The motor turns this wheel at 2,900 rpm, and it flings oil into a runner that drives a vacuum pump. Sizes in mm from the flange of the motor's hub, toward the runner.

- The hub's flange is 68 across. Its spigot, 43.98 in diameter, reaches 16.
- The runner's face is at 31. It has 18 radial vanes and pockets 15 deep from radius 28 to 57.5, and runs on separate bearings. Its 38 nut stands out toward the hub as far as 19.
- A shell round the runner turns with this wheel. Its mouth, of radius 63.5, lies at 26 and must be centred. This wheel is fitted last, after shell and runner.
- Torque 9.9 N m. Oil pressure pushes the shell away with 620 N.
- The rim dips into sump oil, and churning costs motor power.
- PFPE oil, up to about 120 °C.
- 800 pumps a year, one each.

The wheel's pockets match the runner's in radius and depth, and its face stands 2 mm off. It has 20 vanes against 18, so that two pairs meet at a time and the torque doesn't pulse. The vanes are 2.6 mm thick at the face and drafted 2° for a metal die. I choose gravity die cast A356, turned on back, face and bore.

The 44 mm bore fits the hub's spigot over 16 mm. The 13 mm in front of it house the runner's nut, with 3 mm clear all round.

A 3 mm register centres the shell with 0.02 mm of radial play. Behind it a flange 154 mm across and 8 mm thick takes eight M5 screws, with 620 / 8 = 78 N on each. They are countersunk, because the rim moves through the sump oil at 0.077 × 304 = 23 m/s and standing heads would churn it.

Six M5 threads at radius 28 hold the hub. They are 10 mm deep, two diameters, and their drillings end short of the oil pockets.

The model, in CadQuery:

```python
"""Coupling impeller. z = 0 is its face toward the runner, 29 from the hub's flange, and z runs toward the motor."""

from math import radians, tan
import cadquery as cq

M5 = (5, 0.8)
M5_CLEAR = 5.5
PAD_STOCK = 2  # skimmed off the cast face, where the vanes start VANE_T thick
FIT = 0.02
COUPLING_GAP = 2
CIRCUIT_IN = 28
CIRCUIT_OUT = 57.5
BOWL_DEPTH, BOWL_R, BOWL_WALL = 15, 13, 4
IMPELLER_VANES = 20
VANE_T = 2.5
VANE_DRAFT = 2
VANE_ROOT = 2
COUPLING_R = 77
COUPLING_FLANGE_T = 8
REGISTER_H = 3
COUPLING_SCREW_R, COUPLING_SINK_D = 70, 11.2  # ISO 10642
SHELL_R = CIRCUIT_OUT + BOWL_WALL + COUPLING_GAP
IMPELLER_LENGTH, SPIGOT_D, HUB_FLANGE_D, HUB_SCREW_R, HUB_THREAD = 29, 44, 68, 28, 10


def outline(points):
    """A closed sketch; a third number rounds that corner."""
    corners = [p[:2] for p in points]
    sketch = cq.Sketch().polygon(corners + corners[:1])
    for p in points:
        if len(p) > 2:
            corner = cq.selectors.NearestToPointSelector((p[0], p[1], 0))
            sketch = sketch.reset().vertices(corner).fillet(p[2])
    return sketch.reset()


def turned(points, angle=360):
    """Revolves an (r, z) section about z."""
    return cq.Workplane("XZ").placeSketch(outline(points)).revolve(angle, (0, 0, 0), (0, 1, 0))


def tapped(places, thread, depth):
    """A blind thread; the core hole runs three pitches further."""
    d, pitch = thread
    return places.cboreHole(round(d - pitch, 1), d, depth, depth + 3 * pitch)


def vane_pockets(count):
    """One wheel's half of the oil circuit, sunk into z > 0 and parted by drafted radial vanes."""
    lead, pitch, slope = 7, 360 / count, tan(radians(VANE_DRAFT))
    bowl = [(CIRCUIT_IN - 0.2, -lead), (CIRCUIT_OUT + 0.2, -lead), (CIRCUIT_OUT - 0.8, BOWL_DEPTH, BOWL_R), (CIRCUIT_IN + 0.8, BOWL_DEPTH, BOWL_R)]
    section = [(side * (VANE_T / 2 + (z + PAD_STOCK) * slope), z) for side in (1, -1) for z in (-lead, BOWL_DEPTH + 1)[::side]]
    vane = cq.Workplane("YZ").polyline(section).close().extrude(SHELL_R)
    pocket = (
        turned(bowl, pitch)
        .cut(vane)
        .cut(vane.rotate((0, 0, 0), (0, 0, 1), pitch))
        .edges("not (%CIRCLE or <Z)")
        .fillet(VANE_ROOT)
        .solids()
        .val()
    )
    return cq.Compound.makeCompound(
        [pocket.moved(cq.Location((0, 0, 0), (0, 0, 1), k * pitch)) for k in range(count)]
    )


def impeller_section():
    r, hub, register, flange, back = SPIGOT_D / 2, HUB_FLANGE_D / 2, SHELL_R - FIT, REGISTER_H + COUPLING_FLANGE_T, BOWL_DEPTH + BOWL_WALL
    return [(r, 0), (register - 0.5, 0), (register, 0.5), (register, REGISTER_H), (COUPLING_R, REGISTER_H), (COUPLING_R, flange), (CIRCUIT_OUT + 1, flange, 4),
            (CIRCUIT_OUT - 7, back, BOWL_R + BOWL_WALL), (hub, back, 4), (hub, IMPELLER_LENGTH), (r + 1.5, IMPELLER_LENGTH), (r, IMPELLER_LENGTH - 1.5)]


impeller = turned(impeller_section()).cut(vane_pockets(IMPELLER_VANES))
impeller = (
    impeller.copyWorkplane(cq.Workplane("XY", origin=(0, 0, REGISTER_H + COUPLING_FLANGE_T)))
    .polarArray(COUPLING_SCREW_R, 0, 360, 8)
    .cskHole(M5_CLEAR, COUPLING_SINK_D, 90, COUPLING_FLANGE_T)  # flush heads don't churn the sump
)
hub_screws = (
    impeller.copyWorkplane(cq.Workplane("XY", origin=(0, 0, IMPELLER_LENGTH)))
    .polarArray(HUB_SCREW_R, 0, 360, 6)
)
impeller = tapped(hub_screws, M5, HUB_THREAD)

result = impeller
```
